What it does: joins a gimbal's upright spindle to the flat plate bow of its yoke. Origin on the axis at the head's lower face, z up, bow along x.

- Spindle flange below: 34 mm across, seats at z = 3.5, with four M3 countersunk screws on a 26 mm circle that reach z = 9.5.
- A fixed cover lies 1.6 mm under the head.
- Bow: 6 mm thick, faces at y = ±3, from z = 10.5 to 28. M4 clearance holes at x = ±11, z = 19; 3 mm dowels at x = ±8, z = 24.
- A 3.5 mm bundle of leads rises on the axis and leaves toward -y, through a notch in the bow's lower edge: 6 mm radius, centred on the axis at z = 10.
- A 3 mm zeroing rod passes upright at y = 24.
- Swinging parts come down to z = 35.
- Loads: 3 N m about the axis, and 25 N sideways at z = 214.
- Ten a year, indoors.

The bow is a flat plate and the spindle a round flange, so the head starts as a turned piece and gets one flat. In 6061 it is a disc 62 mm across and 10 thick, with a 36 mm boss rising 18 mm above it. Milling away the boss up to y = 3 leaves a lug whose face meets the side of the bow.

Two M4 threads and two dowel holes go through the lug. The sideways load makes 25 x 195 = 4.9 N m at the lap. Levered over the 8.5 mm from the screws to the bow's nearer edge, that is about 290 N a screw. The yaw torque adds 3000 / 22 = 136 N. Both are light for M4.

Underneath, a 34 mm recess centres the spindle. A 12 mm bore gives the leads room to bend out. The disc is wide enough to take the reamed 3 mm zeroing hole outside the lug.

CAD program (CadQuery, mm):

```python
"""Yaw head."""

import math
import cadquery as cq

BAR = 6
LEAD = 0.5
THREAD_PITCH = {2.5: 0.45, 3: 0.5, 4: 0.7, 5: 0.8, 6: 1}
PIN_D = 3
HOME_D = 3
YAW_HOME = 24
HEAD_D, HEAD_T, LUG_D = 62, 10, 36
HEAD_RECESS, HEAD_BORE = 3.5, 12
STUB_FLANGE_D = 34
STUB_PCD = 26
BOW_DEEP = 18
LUG_HOLE = 11
LUG_PIN = (8, 14)


def polar(radius, *angles):
    return [(radius * math.cos(math.radians(a)), radius * math.sin(math.radians(a))) for a in angles]


def half_section(*corners):
    """The half section of a turned piece. A corner is (diameter, z), or (diameter, z, chamfer)."""
    plain, points = [cq.Vector(c[0] / 2, c[1]) for c in corners], []
    for k, (corner, here) in enumerate(zip(corners, plain)):
        beside = (plain[k - 1], plain[(k + 1) % len(plain)])
        points += [here + (p - here).normalized() * corner[2] for p in beside] if len(corner) > 2 else [here]
    return cq.Workplane("XZ").polyline(points).close()


def drilled_depth(d, depth):
    """A tap drill goes three pitches past the thread."""
    return depth + 3 * THREAD_PITCH[d]


def tapped_hole(d, depth):
    """The room of a blind thread, from z = 0 down, with the tap drill's run-out and point."""
    core, floor = d - THREAD_PITCH[d], drilled_depth(d, depth)
    return half_section(
        (0, 0), (d, 0), (d, -depth), (core, -depth), (core, -floor), (0, -floor - 0.3 * core)
    ).revolve(360, (0, 0, 0), (0, 1, 0))


BLIND_4 = 7.5
STUB_HOLES = polar(STUB_PCD / 2, 0, 90, 180, 270)

top = HEAD_T + BOW_DEEP
head = half_section(
    (HEAD_BORE, HEAD_RECESS, LEAD), (STUB_FLANGE_D, HEAD_RECESS), (STUB_FLANGE_D, 0, LEAD), (HEAD_D, 0, LEAD), (HEAD_D, HEAD_T, LEAD),
    (LUG_D, HEAD_T), (LUG_D, top, LEAD), (HEAD_BORE, top)
).revolve(360, (0, 0, 0), (0, 1, 0))

# leaves the lug that the lower bow laps on
head = head.cut(
    cq.Workplane("XY", origin=(0, BAR / 2 - HEAD_D / 2, HEAD_T))
    .box(HEAD_D, HEAD_D, BOW_DEEP, centered=(True, True, False))
)
head = head.cut(
    cq.Workplane("XZ")
    .pushPoints([(x, HEAD_T + BOW_DEEP / 2) for x in (-LUG_HOLE, LUG_HOLE)])
    .circle(2)
    .extrude(-LUG_D)
)
head = head.cut(
    cq.Workplane("XZ")
    .pushPoints([(s * LUG_PIN[0], HEAD_T + LUG_PIN[1]) for s in (-1, 1)])
    .circle(PIN_D / 2)
    .extrude(-LUG_D)
)
head = head.cut(cq.Workplane("XY").center(0, YAW_HOME).circle(HOME_D / 2).extrude(HEAD_T))

stub_hole = tapped_hole(3, BLIND_4).rotate((0, 0, 0), (1, 0, 0), 180)
for x, y in STUB_HOLES:
    head = head.cut(stub_hole.translate((x, y, HEAD_RECESS)))

result = head
```
